- Moving coil of a flat linear motor; two such motors drive a fast two-axis table.
- Datum: the coil's centre at mid-travel; x along the thrust.
- Magnets of opposite polarity are centred at x = ±50, each 95 mm long in x. They face each other across a 16 mm gap with about 0.7 T. They are 109 mm wide in one motor and 165 mm in the other.
- Travel is up to ±36 mm along x. In the motor with wide magnets the coil also slides ±36 mm sideways.
- A carrier 126 mm wide surrounds the coil, with a 2 mm floor under it. Keep 1 mm free to the magnets on both sides.
- The supply cable is soldered on at x = 151, at the carrier's upper face. The coil's ends reach it in a slot 6 mm wide and 3 mm deep in that face.
- Thrust: 82 N continuous, about 360 N peak, at up to 0.8 m/s. The amplifier gives 48 V and 15 A peak.
- Clean room, air cooling only.
- We need 800 a year.

At 15 A the peak thrust asks for 24 N/A. Two legs with a mean length of 85 mm in 0.7 T need 24 / (0.7 x 2 x 0.085) = 202 turns; I wind 200.

- **Section:** the gap leaves 12 mm of thickness. Ten layers of twenty turns of 1.12 mm enamelled copper fill 12 x 25 mm.
- **Legs:** their centres are 100 mm apart, as the poles are. A 25 mm leg moving ±36 mm sweeps 97 mm, so it leaves its 95 mm magnet by only 1 mm at each end.
- **Outline:** 125 x 110 mm with 30 mm corners, round a 75 x 60 mm window.
- **Voltage:** 68 m of wire has about 1.2 ohm, so peak current at full speed needs 15 x 1.2 + 24 x 0.8 = 37 V of the 48.
- **Heat:** 3.4² x 1.2 = 14 W at continuous thrust.

The wire is self-bonding, wound on a mandrel and impregnated. The coil then holds together without a bobbin, which would take copper's room in the gap. I wind it from the wire's middle, in two halves side by side, each five turns wide and twenty deep, so that both ends finish on the outside. An end that started at the window would have to cross a leg, and its 1.2 mm would use up the 1 mm left to the magnets. Both ends run out flat along x to the solder point.

CAD program (CadQuery, mm):

```python
"""Table coil. The origin is the middle of its underside; z points to the carrier's upper face."""

import cadquery as cq

COIL_REACH, COIL_T, COIL_SIZE = 165, 14, (125, 110)  # from the carrier's screws to the coil's middle; the carrier's thickness; the coil's length and width
COIL_TAIL = COIL_REACH - 14

outer = (
    cq.Workplane("XY")
    .box(*COIL_SIZE, COIL_T - 2, centered=(True, True, False))
    .edges("|Z")
    .fillet(30)
)
window = (
    cq.Workplane("XY")
    .box(COIL_SIZE[0] - 2 * 25, COIL_SIZE[1] - 2 * 25, COIL_T - 2, centered=(True, True, False))
    .edges("|Z")
    .fillet(30 - 25)
)

# its two ends, led to the solder point
ends = cq.Workplane("XY", origin=(COIL_SIZE[0] / 2, 0, COIL_T - 4)).box(
    COIL_TAIL + 2 - COIL_SIZE[0] / 2, 4, 2, centered=(False, True, False)
)

result = outer.cut(window).union(ends)
```
